On the moving part of an outdoor fire monitor, nine cables meet in a small box, 100 a year, rated IP55. Measure from the centre of its back. The bracket behind it has two holes for M4 screws, 18 mm to the right and 76 mm apart in height. Inside, a terminal strip 25 mm wide and 17 high has fixing holes 100 mm apart on the upright centre line, and its feet span 107 mm. The cables come through seven M16 glands with 19 mm nuts: two from below, four from the left, one from above. A lid with a foam seal closes the front, and the crew opens it for repairs.

Seven ports, three kinds of post and no mould at 100 a year point to printing in nylon powder. PA12 is tough enough for clamped glands and tapping screws.

The strip's 107 mm sets the height: 124 mm outside with 3 mm walls leaves 118. The width is 72 mm and the depth 44. The strip stands on two pillars 10 mm above the back and ends at 27, which leaves 17 mm for wires below the rim. All ports are 16.4 mm holes, 24 mm from the back, and 24 mm apart where they share a wall; a 19 mm nut is 22 across its corners, so neighbours clear.

The bracket's screws go into heat-set inserts in blind holes from behind, so they open no way for water. Four corner posts on a 60 × 112 mm rectangle take tapping screws for the lid.

The model, in FreeCAD:

```python
"""Junction box."""

import FreeCAD as App
import Part
from FreeCAD import Vector

BOX_WALL = 3
GLAND_HOLE = 16.4
JUNCTION_W = 72
JUNCTION_H = 124
JUNCTION_DEPTH = 44
JUNCTION_SCREWS, JUNCTION_FEET, TERMINAL_SCREWS = (60, 112), (18, 76), 100
JUNCTION_GLAND_Z = 24
JUNCTION_GLANDS = [*((x, -JUNCTION_H / 2, 0, -1) for x in (-12, 12)), *((-JUNCTION_W / 2, y, -1, 0) for y in (-36, -12, 12, 36)), (-12, JUNCTION_H / 2, 0, 1)]  # x, y and the way out


def grid(size, at=(0, 0)):
    return [(at[0] + i * size[0] / 2, at[1] + j * size[1] / 2) for i, j in ((1, 1), (-1, 1), (-1, -1), (1, -1))]


JUNCTION_FOOT_PLACES = [(JUNCTION_FEET[0], side * JUNCTION_FEET[1] / 2) for side in (1, -1)]
TERMINAL_PLACES = [(0, side * TERMINAL_SCREWS / 2) for side in (1, -1)]


def junction_room(inset=0):
    w = JUNCTION_W - 2 * (BOX_WALL + inset)
    h = JUNCTION_H - 2 * (BOX_WALL + inset)
    room = Part.makeBox(w, h, JUNCTION_DEPTH, Vector(-w / 2, -h / 2, 0))
    return room.cut([Part.makeCylinder(5 + inset, JUNCTION_DEPTH, Vector(*at, 0)) for at in grid(JUNCTION_SCREWS)])


piece = Part.makeBox(JUNCTION_W, JUNCTION_H, JUNCTION_DEPTH, Vector(-JUNCTION_W / 2, -JUNCTION_H / 2, 0))
piece = piece.makeFillet(4, [e for e in piece.Edges if e.BoundBox.ZLength > JUNCTION_DEPTH / 2])
piece = piece.cut(junction_room().translated(Vector(0, 0, 4)))

posts = [Part.makeCylinder(4, 8, Vector(*at, 2)) for at in TERMINAL_PLACES]
posts += [Part.makeCylinder(5, 9, Vector(*at, 2)) for at in JUNCTION_FOOT_PLACES]
piece = piece.multiFuse(posts).removeSplitter()

down = Vector(0, 0, -1)
holes = [Part.makeCylinder(1.15, 8, Vector(*at, 10), down) for at in TERMINAL_PLACES]
holes += [Part.makeCylinder(1.15, 14, Vector(*at, JUNCTION_DEPTH), down) for at in grid(JUNCTION_SCREWS)]
holes += [Part.makeCylinder(2.5, 9, Vector(*at, 0)) for at in JUNCTION_FOOT_PLACES]  # heat-set inserts, blind from the back
holes += [Part.makeCylinder(GLAND_HOLE / 2, BOX_WALL + 1, Vector(x, y, JUNCTION_GLAND_Z), Vector(-u, -v, 0)) for x, y, u, v in JUNCTION_GLANDS]

result = piece.cut(holes)
Part.show(result)
```
